- Keeps spray liquid from splashing out under a tank's hinged lid, in flight and on rough tracks.
- Seat: the flat top of a plastic collar, 233.4 × 113.4 mm outside. On it stands a locating rib, 214 × 94 mm outside, with 17 mm corners and 2.5 mm high.
- The shut lid presses with a rib 2.1 mm wide, whose outer face measures 229.3 × 109.3 mm. It stops 4 mm above the collar, and up to 4.5 mm at the middle of the long sides.
- A small hand latch at one end closes the lid, so the whole seal should need no more than about 60 N.
- Opened many times a day; wetted by crop chemicals; 0 to 40 °C.
- 2,000 a year.

The gap varies by half a millimetre and the latch is weak, so the seal must be soft and thick rather than firm and thin. Closed-cell EPDM foam is both, and doesn't soak up liquid.

I take 6 mm. It is pressed by 33 % at 4 mm and still by 25 % at 4.5 mm. The lid's rib touches about 630 × 2.1 = 1,320 mm². It is much narrower than the foam is thick, so it drags down the foam beside it too, which can double the force. The usual soft grade may need up to 35 kPa at 25 %, so about 47 kPa at 33 %. That is 62 N under the rib and up to about 120 N in all, twice what the latch allows. So the foam must be one grade softer, at most 14 kPa at 25 %. At 33 % that is about 19 kPa, 25 N under the rib and up to 50 N in all.

The ring is 10 mm wide, 233.2 × 113.2 mm outside, so it ends level with the collar's edge. Its opening, 213.2 × 93.2 mm, is 0.8 mm smaller than the locating rib. It is stretched round that rib and stays put without glue, so a worn seal can be changed by hand.

A steel-rule die cuts it from sheet, which needs almost no tooling.

The model, in CadQuery:

```python
"""Lid seal. It is stretched round the collar's rib."""

import cadquery as cq

LID_SIZE = (240, 120)
LID_CORNER = 30
LID_SEAL_THICK = 6
LID_SEAL_INSETS = (3.4, 13.4)


def lid_prism(inset=0):
    return (
        cq.Workplane("XY")
        .rect(LID_SIZE[0] - 2 * inset, LID_SIZE[1] - 2 * inset)
        .extrude(LID_SEAL_THICK)
        .edges("|Z")
        .fillet(LID_CORNER - inset)
    )


seal = lid_prism(LID_SEAL_INSETS[0]).cut(lid_prism(LID_SEAL_INSETS[1]))

result = seal
```
